Two tapered roller bearings 32005 carry the upright bevel pinion of a wheel gearbox, and their preload has to be set on the bench before the set is lowered into the housing; 500 sets a year are built. Taking the housing's seat face as zero, its 55 mm bore goes 55 mm down, a 78 mm recess surrounds the seat with four M5 threads on a 66 mm circle, a shim of nominally 0.5 mm lies on the seat, the bearings' cones have their back faces at 56.5 and 3 mm below it, back to back, and a spur gear turns 11 mm above it. The pinion pushes up with as much as 3.7 kN and down with 2.7 kN.

Both bearing cups sit in one sleeve, so their seats can be ground in line and the bearings preloaded before assembly. It is turned from C45 tube. The body is 54.98 mm outside, the cup seats 46.98 mm, a light press for the 47 mm cups. Between them a 41 mm bore leaves a shoulder 23.5 mm long, and the cups bear on its two ends.

The flange has to hold the upward thrust and still pass under the gear. At 4 mm thick, with M5 heads 5 mm high on a 0.5 mm shim, it leaves 1.5 mm. Its 76 mm diameter just covers the heads on the 66 mm circle. The lower end stops 1 mm short of the bore's floor, so only the shim sets the depth.

The model, in OpenSCAD:

```openscad
// Pinion cartridge, upright as fitted. z = 0 is the height of the wheel axle's centre line; the housing's seat face is at z = 127.

$fn = 180;
eps = 0.01;

CLEAR_5 = 5.5;
LEAD_IN = 0.8;  // chamfer at the mouth of a bore
CUP_GRIP = 0.02;

SHAFT_BEARING = [25, 47, 15, 11.5];
SHIM = 0.5;
SHAFT_SEAT = SHAFT_BEARING[1] - CUP_GRIP;
LOWER_CONE = 70.5;
UPPER_CONE = 124;
SHAFT_CUPS = [LOWER_CONE + SHAFT_BEARING[2], UPPER_CONE - SHAFT_BEARING[2]];
CARTRIDGE_D = 55;
CARTRIDGE_FOOT = 73;
CARTRIDGE_SEAT = 127;
CARTRIDGE_FLANGE = 76;
CARTRIDGE_T = 4;
CARTRIDGE_SHOULDER = 41;
CARTRIDGE_HOLE_R = 33;
CARTRIDGE_TOP = CARTRIDGE_SEAT + SHIM + CARTRIDGE_T;

// [diameter, height, chamfer]
CARTRIDGE_SECTION = [
    [SHAFT_SEAT, CARTRIDGE_FOOT, LEAD_IN],
    [CARTRIDGE_D - 0.02, CARTRIDGE_FOOT, LEAD_IN],
    [CARTRIDGE_D - 0.02, CARTRIDGE_SEAT + SHIM, 0],
    [CARTRIDGE_FLANGE, CARTRIDGE_SEAT + SHIM, 0.4],
    [CARTRIDGE_FLANGE, CARTRIDGE_TOP, 0.4],
    [SHAFT_SEAT, CARTRIDGE_TOP, LEAD_IN],
    [SHAFT_SEAT, SHAFT_CUPS[1], 0],
    [CARTRIDGE_SHOULDER, SHAFT_CUPS[1], 0.4],
    [CARTRIDGE_SHOULDER, SHAFT_CUPS[0], 0.4],
    [SHAFT_SEAT, SHAFT_CUPS[0], 0]
];

function unit(v) = v / norm(v);

function radii(section) = [for (p = section) [p[0] / 2, p[1], p[2]]];

// A closed outline with its corners chamfered.
function path(points) = [
    for (i = [0 : len(points) - 1])
        let (
            n = len(points),
            before = points[(i + n - 1) % n],
            here = points[i],
            after = points[(i + 1) % n],
            p = [here[0], here[1]],
            u = unit([before[0], before[1]] - p),
            v = unit([after[0], after[1]] - p),
            size = here[2]
        )
        each (size > 0 ? [p + u * size, p + v * size] : [p])
];

module half_section(section) {
    polygon(path(radii(section)));
}

module cartridge() {
    difference() {
        rotate_extrude()
            half_section(CARTRIDGE_SECTION);

        // M5
        for (k = [0 : 3])
            rotate([0, 0, 45 + 90 * k])
                translate([CARTRIDGE_HOLE_R, 0, CARTRIDGE_SEAT + SHIM - eps])
                    cylinder(d = CLEAR_5, h = CARTRIDGE_T + 2 * eps);
    }
}

cartridge();
```
